A floor-mopping robot wipes with two round pads, side by side and turning opposite ways. This is the washable wiping layer of one pad.

- Carrier above it: flat disc, 126 mm across. A central boss, 28 mm across, stands 3.5 mm down from it and must not touch the floor.
- Pad axes 134 mm apart; the two layers must not touch.
- Water arrives through eight 12 mm holes in the carrier, on a radius of 38 mm, and must spread.
- Pressed down with 3 N at 170 rpm.
- When raised, the carrier's face is 14.3 mm above the floor; at least 8 mm must stay free below the layer.
- In the washing station, ridges stop 4.3 mm below the carrier's face and must scrub it.
- Washed at up to 70 °C; changed by hand.
- 120,000 a year, spares not counted.

Thickness is caught between three limits. Under 3.5 mm the boss would touch the floor, under 4.3 the ridges would miss the cloth, and over 6.3 it would hang too low above carpet. At 5 mm the boss stays 1.5 mm up, the ridges press in by 0.7, and 9.3 mm stays free.

The outside is 132 mm. That leaves 2 mm between the two pads and lets a soft edge stand 3 mm past the hard carrier, so cloth and not plastic meets the skirting. The hole is 29 mm, half a millimetre clear of the boss all round.

Microfibre felt soaks up the water from the eight holes and spreads it. A loop backing grips hook tape on the carrier, so it peels off for the wash. A flat ring needs only a steel-rule die, which is cheap to replace.

CAD program (CadQuery, mm):

```python
"""Pad cloth. Its wiping face lies on z = 0, its loop backing on top; CLOTH_Z gives the heights of both above the floor when the pad is raised."""

import cadquery as cq

PAD_D = 132
CLOTH_Z = (9.3, 14.3)

thickness = CLOTH_Z[1] - CLOTH_Z[0]

result = cq.Workplane("XY").circle(PAD_D / 2).circle(29 / 2).extrude(thickness)
```
